A toy robot for schools needs a face: a carrier that holds two stick-on eyes, 22 mm across, facing forward above its turning legs.

Datum: top of the deck, on the body's centre line, at the carrier's rear face.
- The deck is 3 mm thick. Its slot is 9.95 wide and 3.1 front to back. A gearbox lies 0.25 mm below the deck.
- The feet sweep a circle of 45 mm radius about a cross axis 14.5 mm below and 8 mm behind the datum. They run in lanes 19 to 23 mm either side of the centre line and must never touch the face.
- Top of the face no more than 65 mm above the deck; width no more than 90 mm.
- The eyes weigh half a gram each. The face is jolted at every step and handled by children.
- 2,000 a year, indoors, at low cost.

One flat outline can be stem, fork and eye pads together, so this is a single laser-cut piece of 3 mm MDF, which also suits the deck's slot.

I set the eyes 40 mm apart for a wide face. That puts them above the feet's lanes, so their height follows from the sweep. With the pad centres 42 mm up, the lowest edge of a pad is 46.7 mm from the leg axis and clears the feet by 1.7 mm. The pads are 21 mm, just hidden behind 22 mm eyes.

The stem is 11 mm wide and flares into the fork with a 10 mm radius, which avoids a sharp corner under the arms. Below, a tenon 10 mm wide pushes into the 9.95 mm slot and is glued. It is 3 mm long, flush under the deck, because the gearbox leaves no room for more. That short root is the weak place if a child pulls at the eyes.

The part in build123d (millimetres):

```python
"""Eye stalk, drawn lying flat: y is up from the deck, z forward. The origin is the middle of the tenon's shoulder, on the rear face."""

from build123d import *

SHEET = 3
LEAD_IN = 0.3
STEM_W = 11
TENON_W = 10
FORK_R = 10
FORK_Z = 23  # where the stem starts to flare
CROTCH_Z = 36
EYE_X, EYE_Z, EYE_PAD_D = 20, 42, 21

flare_end = (STEM_W / 2 + FORK_R, FORK_Z + FORK_R)  # just inside the eye's pad
with BuildPart() as stalk:
    with BuildSketch() as outline:
        with BuildLine():
            Polyline((0, CROTCH_Z), (0, -SHEET), (TENON_W / 2, -SHEET), (TENON_W / 2, 0), (STEM_W / 2, 0), (STEM_W / 2, FORK_Z))
            RadiusArc((STEM_W / 2, FORK_Z), flare_end, FORK_R)
            Polyline(flare_end, (EYE_X, EYE_Z), (EYE_X - EYE_PAD_D / 2, EYE_Z), (0, CROTCH_Z))
        make_face()
        with Locations((EYE_X, EYE_Z)):
            Circle(EYE_PAD_D / 2)
        mirror(about=Plane.YZ)
        chamfer(outline.vertices().group_by(Axis.Y)[0], LEAD_IN)
    extrude(amount=SHEET)

result = stalk.part
```
